- What it does: joins a payload, a drive nut and a guide block, so that a turning screw moves the payload along a rail.
- Datum: centre of the guide block's top face; the motor lies toward -x.
- Guide block: 20 wide, 28.9 long, four M3 threads 3 deep on 10 along by 15 across. Its side at y = +10 is the reference for alignment.
- Nut: bronze sleeve 8.98 across, 12 long; axis 5.8 above the datum. A 6 mm screw runs right through.
- Payload: flat plate with four M3 screws on a 20 mm square. It must pass over the end plate at +x, 13.5 high. The one at the motor is 20.2 high, so any overhang that way costs travel.
- Below: base walls, tops at -0.9, inner faces 12.75 off centre.
- Travel: at least 50 between end plates 84 apart.
- Loads: 25 N down; 45 N along x, acting 30 above the payload face.
- Clean indoor air; 3,000 a year.

The block must hold the nut in line with the rail, so everything refers to the guide block's top and reference side. It is milled from 6061-T6 and anodised.

At 31 long it leaves 53 mm of travel. At 14 high it carries the payload 0.5 above the end plate at +x. A fence, 16 long and 1.5 deep, hangs beside the guide block; pushed against the reference side, it aligns the carriage without measuring. It stays 0.75 from the base's wall.

The nut's seat is 9 H7, 12 deep, bored from the motor's end. It stops at a shoulder round the 7 mm screw hole, which takes thrust away from the motor; the bond takes the other direction. Only 1.3 mm of wall remains under the seat, a good reason to bond the nut and not press it.

Four counterbores 4.5 deep sink the M3 heads under the payload. They leave 9.5 mm of metal, so 12 mm screws enter the guide block by 2.5 of its 3. The payload threads are 6 deep.

The part in FreeCAD (millimetres):

```python
"""Carriage. Its origin is the middle of the face that lies on the guide block; the nut goes in from -x."""

import math
import FreeCAD as App
import Part
from FreeCAD import Vector

RAIL_SEAT = 3.2  # underside of the rail; this, AXIS and CARRIAGE_TOP are heights above the base's underside
AXIS = 19  # height of the lead screw
LEAD_IN = 0.3  # chamfer at the nut's seat and the fence's lower edges
EDGE_BREAK = 0.15
TAP_DRILL = {2.5: 2.05, 3: 2.5, 4: 3.3}
CLEARANCE = {2.5: 2.8, 3: 3.4}
DRILL_POINT = 140
UNDER_TAP = 0.8  # drilled hole beyond a blind thread
SCREW_WAY = 7  # hole for the lead screw
CARRIAGE_L, CARRIAGE_W, CARRIAGE_TOP = 31, 29, 27.2
CARRIAGE_SINK_D = 6
CARRIAGE_SINK = 4.5
LOAD_PITCH, LOAD_THREAD = 20, 6  # four M3 for the payload
FENCE_L, FENCE_W, FENCE_H = 16, 2, 1.5  # lies against the guide block's reference side
NUT_D = 9
NUT_L = 12
GUIDE_H = 10
BLOCK_W = 20
BLOCK_PITCH = (10, 15)
CARRIAGE_BOTTOM = RAIL_SEAT + GUIDE_H
CARRIAGE_H = CARRIAGE_TOP - CARRIAGE_BOTTOM


def grid(along, across, centre=0):
    return [(centre + i * along / 2, j * across / 2) for i, j in ((-1, -1), (1, -1), (1, 1), (-1, 1))]


BLOCK_SPOTS = grid(*BLOCK_PITCH)
LOAD_SPOTS = grid(LOAD_PITCH, LOAD_PITCH)


def point_length(d):
    return d / 2 / math.tan(math.radians(DRILL_POINT / 2))


def blind_thread(d, deep):
    """What drill and tap take out below z = 0."""
    core, drilled = TAP_DRILL[d] / 2, deep + UNDER_TAP
    point = point_length(2 * core)
    thread = Part.makeCylinder(d / 2, deep, Vector(0, 0, -deep))
    drill = Part.makeCylinder(core, UNDER_TAP, Vector(0, 0, -drilled))
    tip = Part.makeCone(0, core, point, Vector(0, 0, -drilled - point))
    return thread.fuse(drill).fuse(tip)


def seat(d, deep):
    """A flat-bottomed bore below z = 0, with its lead-in."""
    bore = Part.makeCylinder(d / 2, deep - LEAD_IN, Vector(0, 0, -deep))
    return bore.fuse(Part.makeCone(d / 2, d / 2 + LEAD_IN, LEAD_IN, Vector(0, 0, -LEAD_IN)))


carriage = Part.makeBox(CARRIAGE_L, CARRIAGE_W, CARRIAGE_H, Vector(-CARRIAGE_L / 2, -CARRIAGE_W / 2, 0))
carriage = carriage.makeChamfer(EDGE_BREAK, [e for e in carriage.Edges if e.BoundBox.ZLength < EDGE_BREAK])

for x, y in BLOCK_SPOTS:
    carriage = carriage.cut(Part.makeCylinder(CLEARANCE[3] / 2, CARRIAGE_H, Vector(x, y, 0)))
    carriage = carriage.cut(
        Part.makeCylinder(CARRIAGE_SINK_D / 2, CARRIAGE_SINK, Vector(x, y, CARRIAGE_H - CARRIAGE_SINK))
    )
for x, y in LOAD_SPOTS:
    carriage = carriage.cut(blind_thread(3, LOAD_THREAD).translated(Vector(x, y, CARRIAGE_H)))

nut_place = App.Placement(
    Vector(-CARRIAGE_L / 2, 0, AXIS - CARRIAGE_BOTTOM), App.Rotation(Vector(0, 1, 0), -90)
)
carriage = carriage.cut(seat(NUT_D, NUT_L).transformed(nut_place.toMatrix()))
carriage = carriage.cut(
    Part.makeCylinder(
        SCREW_WAY / 2, CARRIAGE_L, Vector(-CARRIAGE_L / 2, 0, AXIS - CARRIAGE_BOTTOM), Vector(1, 0, 0)
    )
)

fence = Part.makeBox(FENCE_L, FENCE_W, FENCE_H, Vector(-FENCE_L / 2, BLOCK_W / 2, -FENCE_H))
fence = fence.makeChamfer(LEAD_IN, [e for e in fence.Edges if e.CenterOfMass.z < -FENCE_H + 0.01])
carriage = carriage.fuse(fence).removeSplitter()

result = carriage
Part.show(result)
```
